- What it does: hangs a drone's 55 g camera nose on soft dampers ahead of two frame plates.
- Datum: x = 0 on the centre line, y = 0 at the rear edge of the nose's shells (+y aft), z = 0 on the upper plate.
- Plates: front edges at y = 5, tops at z = 0 and -27.
- Dampers: upper plate (±14.4, 8.7) and (0, 17); lower plate (±14.4, 8.7). Each holds a 1.5 mm sheet in a 5.6 mm hole, 6.8 mm above its plate.
- Shells: inner walls at x = ±18.9; M2 screws from the sides at y = -3, z = -5.5 and -28.5.
- Camera carrier: rear face at y = 0, M2 threads at x = ±7, z = -24.7. Its cooling channels open aft within x = ±14.4, below z = -28.7.
- Cables: a grommet for a 16 mm hole in 1.5 mm sheet, at z = -11.5.
- Hard landing: 90 N over the five dampers.
- Needed: 60 a year.

Everything in the nose refers to this piece, and its dampers lie on two levels. I make it an upright plate with tabs reaching aft at both levels, so the overhanging nose cannot nod on one row of dampers.

The plate occupies y = 0 to 1.5, which leaves 3.5 mm to the frame plates. Plate and tabs are 1.5 mm thick, as grommet and dampers require. A damper's even share is 18 N. The upper tabs neck to 6.3 mm and also carry the middle damper: (18 x 5.2 + 9 x 13.5) / 2.36 = 91 MPa, so 6061-T6 is ample.

The shells' screws need more thread than a 1.5 mm sheet offers, so four lugs stand forward, each with 4 mm of M2 thread. Lugs on one face and two levels of tabs on the other would make a folded part an assembly, so I mill it from one block.

An arch 28.8 mm wide in the lower edge lets air out of the carrier's channels. The carrier's two screws are countersunk from behind.

CAD program (CadQuery, mm):

```python
"""Nose bracket."""

import math
import cadquery as cq

PLATE_T = 2
BAY = 25  # between the two plates
LOWER = -PLATE_T - BAY  # top of the lower plate
SCREWS = {1.6: (0.35, 3.0, 1.8, 0.26, 1.45), 2: (0.4, 3.8, 2.2, 0.3, 1.75), 3: (0.5, 5.6, 3.2, 0.35, 2.8)}
DAMPER_H = 6.8
DAMPER_NECK = 5.6
DAMPER_X, DAMPER_STEP = 14.4, 8.3  # the outer two of a group, and how far the middle one stands off their line
NOSE_DAMPER_Y = 103.3
TAB_T, RING_R, LATTICE_W, LATTICE_GAP = 1.5, 4.2, 4.2, 1.6
NOSE_Y = -112
NOSE_W = 20.5
NOSE_BOTTOM = -38
NOSE_WALL = 1.6
NOSE_SCREW_Y, NOSE_SCREW_Z, LUG = -3, (-5.5, -28.5), (4, 6, 5)
CARRIER_TOP = -26.7
CARRIER_T = 2
CARRIER_SCREW = (7, -24.7)
RIB_GAPS, RIB_PITCH, RIB_GAP = 7, 3.9, 2.381  # cooling ribs under the carrier, open ahead, below and behind
GROMMET_Z = -11.5
GROMMET_HOLE = 16
NOSE_IN = NOSE_W - NOSE_WALL
RIBS_W = ((RIB_GAPS + 1) * RIB_PITCH - RIB_GAP) / 2


def damper_lattice(y, step):
    """Three damper rings and the slotted bars between them."""
    plane = cq.Workplane("XY", origin=(0, 0, DAMPER_H))
    lattice = plane.pushPoints([(DAMPER_X, y), (-DAMPER_X, y), (0, y + step)]).circle(RING_R).extrude(TAB_T)
    length = math.hypot(DAMPER_X, step)
    for s in (1, -1):
        middle = plane.center(s * DAMPER_X / 2, y + step / 2)
        angle = -s * math.degrees(math.atan2(step, DAMPER_X))
        bar = middle.slot2D(length + LATTICE_W, LATTICE_W, angle).extrude(TAB_T)
        slot = middle.slot2D(length - 2 * (RING_R + 1) + LATTICE_GAP, LATTICE_GAP, angle).extrude(TAB_T)
        lattice = lattice.union(bar.cut(slot))
    return lattice


y = -NOSE_DAMPER_Y - NOSE_Y
top = DAMPER_H + TAB_T
arch = CARRIER_TOP - CARRIER_T

# the arch lets air through the carrier's ribs
bracket = (
    cq.Workplane("XZ")
    .polyline([
        (NOSE_W, top), (NOSE_W, NOSE_BOTTOM), (RIBS_W, NOSE_BOTTOM), (RIBS_W, arch),
        (-RIBS_W, arch), (-RIBS_W, NOSE_BOTTOM), (-NOSE_W, NOSE_BOTTOM), (-NOSE_W, top),
    ])
    .close()
    .extrude(-TAB_T)
    .edges("|Y").filter(lambda e: abs(e.Center().z - arch) < 0.01).fillet(5)
    .edges("|Y and (>Z or <Z)").fillet(1)
)
bracket = bracket.cut(cq.Workplane("XZ").center(0, GROMMET_Z).circle(GROMMET_HOLE / 2).extrude(-TAB_T))

bracket = bracket.union(damper_lattice(y, DAMPER_STEP))
arm = (
    cq.Workplane("XY", origin=(0, 0, DAMPER_H))
    .polyline([
        (DAMPER_X - 5.2, TAB_T), (DAMPER_X + 5, TAB_T), (DAMPER_X + 3.3, TAB_T + 2),
        (DAMPER_X + 3.3, y), (DAMPER_X - 3, y), (DAMPER_X - 3, TAB_T + 2),
    ])
    .close()
    .extrude(TAB_T)
    .edges("|Z").filter(lambda e: abs(e.Center().y - TAB_T - 2) < 0.01).fillet(3)
)
tab = (
    cq.Workplane("XY", origin=(DAMPER_X, TAB_T, LOWER + DAMPER_H))
    .box(2 * RING_R, y + RING_R - TAB_T, TAB_T, centered=(True, False, False))
    .edges("|Z and >Y").fillet(RING_R - 0.1)
)
for part in (arm, tab):
    bracket = bracket.union(part).union(part.mirror("YZ"))

bracket = bracket.cut(
    cq.Workplane("XY", origin=(0, 0, top + 1))
    .pushPoints([(DAMPER_X, y), (-DAMPER_X, y), (0, y + DAMPER_STEP)])
    .circle(DAMPER_NECK / 2)
    .extrude(-2 * BAY)
)

# lugs for the shells
lug_places = [(NOSE_SCREW_Y, z) for z in NOSE_SCREW_Z]
for s in (1, -1):
    bracket = bracket.union(
        cq.Workplane("YZ", origin=(s * (NOSE_IN - LUG[0] / 2), 0, 0))
        .pushPoints(lug_places).rect(LUG[1], LUG[2])
        .pushPoints(lug_places).circle(1)
        .extrude(LUG[0] / 2, both=True)
    )

_, head, hole, *_ = SCREWS[2]
bracket = (
    bracket.copyWorkplane(cq.Workplane("ZX", origin=(0, TAB_T, 0)))
    .pushPoints([(CARRIER_SCREW[1], s * CARRIER_SCREW[0]) for s in (1, -1)])
    .cskHole(hole, head, 90)
)

result = bracket
```
